The panel closes a window low in an incubator's back and carries its connections and a cooling fan. Indoors; 1,500 a year.

Datum: the sill's top, at mid-width; x to the right seen from the front, z up.

- Window: 614 wide between side flanges, 108 high. The panel's main face lies 20 in front of the cabinet's rear.
- The sill has slots 20.6 × 2 at x = ±240. A lug above takes one ST4.2 screw at (−14, 95).
- Fan, 80 mm, at (−14, 42): 4.8 mm screws on a 71.5 square, drawing air in past finger-safe openings.
- Mains switch, 28.5 × 22 cut-out: (190, 29). Fuse, M12: (190, 73). Cord gland, M16: (138, 29). Alarm socket, M12: (95, 29). Gas inlet, M12: (−138, 75).
- Two separate M4 earth studs: (104, 73) and (132, 78).
- It must come off with one screw for service.

Removal with one screw means that the lower edge has to hold itself. Two tongues, 20 mm wide and 2.5 mm deep, stand in the sill's slots, and the screw holds the top. The panel is 105 mm high in a 108 mm window, so it can be lifted by the 2.5 mm that frees the tongues.

It is cut by laser from 1.5 mm galvanised sheet, which puts all openings in one operation, and has two bends. The main face lies forward, so the fittings' heads stand mostly within the cabinet's depth. Slanting wings at both ends lead back to the side flanges and close the gap there, 2 mm short of them in width.

The fan needs no separate guard. Squares of 5 mm on a 7 mm pitch are cut in the panel itself: 95 of them, with the corners left solid for the fan's screws. Together they open 2,375 mm², and they stop a finger.

Holes for the M12 and M16 threads have 0.2 mm of play. The earth studs are pressed into 4 mm holes.

The model, in CadQuery:

```python
"""Connection panel."""

import math
import cadquery as cq

ZC = 626  # height over the floor of the incubator chamber's middle, 578 above the sill's top; the places below count their heights from it
T = 1.5
SILL_Z = 48
WINDOW_X = 307
CLEAR = 4.5
PANEL_H = 105
PANEL_X = 272
WING_D = 17
TONGUE_X = 240
TONGUE_W = 20
SWITCH_CUT, GRILLE, GRILLE_PITCH = (28.5, 22), 5, 7
FUSE, SWITCH, GLAND, ALARM, INLET = (190, -505), (190, -549), (138, -549), (95, -549), (-138, -503)
FAN = (-14, -536)
PANEL_SCREW = (-14, -483)
PANEL_EARTH, PANEL_BOND = (104, -505), (132, -500)  # the cord's earth has a stud of its own
FAN_SCREWS = [(FAN[0] + a, FAN[1] + b) for a in (-35.75, 35.75) for b in (-35.75, 35.75)]  # 80 mm fan

wing_x = WINDOW_X - 2
bend = math.atan2(WING_D + T, wing_x - PANEL_X)
inner_x = PANEL_X - T * math.tan(bend / 2)
tip_x, tip_y = wing_x - T * math.sin(bend), WING_D + T * math.cos(bend)

part = (
    cq.Workplane("XY")
    .polyline([
        (-wing_x, WING_D), (-PANEL_X, -T), (PANEL_X, -T), (wing_x, WING_D),
        (tip_x, tip_y), (inner_x, 0), (-inner_x, 0), (-tip_x, tip_y),
    ])
    .close()
    .extrude(PANEL_H)
    .edges("|Z").filter(lambda e: abs(e.Center().y) < 0.01).fillet(T)  # inside of the bends
    .edges("|Z").filter(lambda e: abs(e.Center().y + T) < 0.01).fillet(2 * T)  # outside of the bends
)

# tongues that stand in the sill
tongues = (
    cq.Workplane("XY")
    .pushPoints([(-TONGUE_X, -T / 2), (TONGUE_X, -T / 2)])
    .rect(TONGUE_W, T)
    .extrude(-2.5)
)
part = part.union(tongues)

face = cq.Workplane("XZ", origin=(0, 0, ZC - SILL_Z))
for places, d in (([GLAND], 16.2), ([FUSE, ALARM, INLET], 12.2), ([PANEL_EARTH, PANEL_BOND], 4), ([PANEL_SCREW], CLEAR), (FAN_SCREWS, 5.2)):
    part = part.cut(face.pushPoints(places).circle(d / 2).extrude(3, both=True))

part = part.cut(face.pushPoints([SWITCH]).rect(*SWITCH_CUT).extrude(3, both=True))

grille = [(FAN[0] + GRILLE_PITCH * i, FAN[1] + GRILLE_PITCH * k) for i in range(-5, 6) for k in range(-4, 5) if abs(i * k) < 20]
part = part.cut(face.pushPoints(grille).rect(GRILLE, GRILLE).extrude(3, both=True))

result = part
```
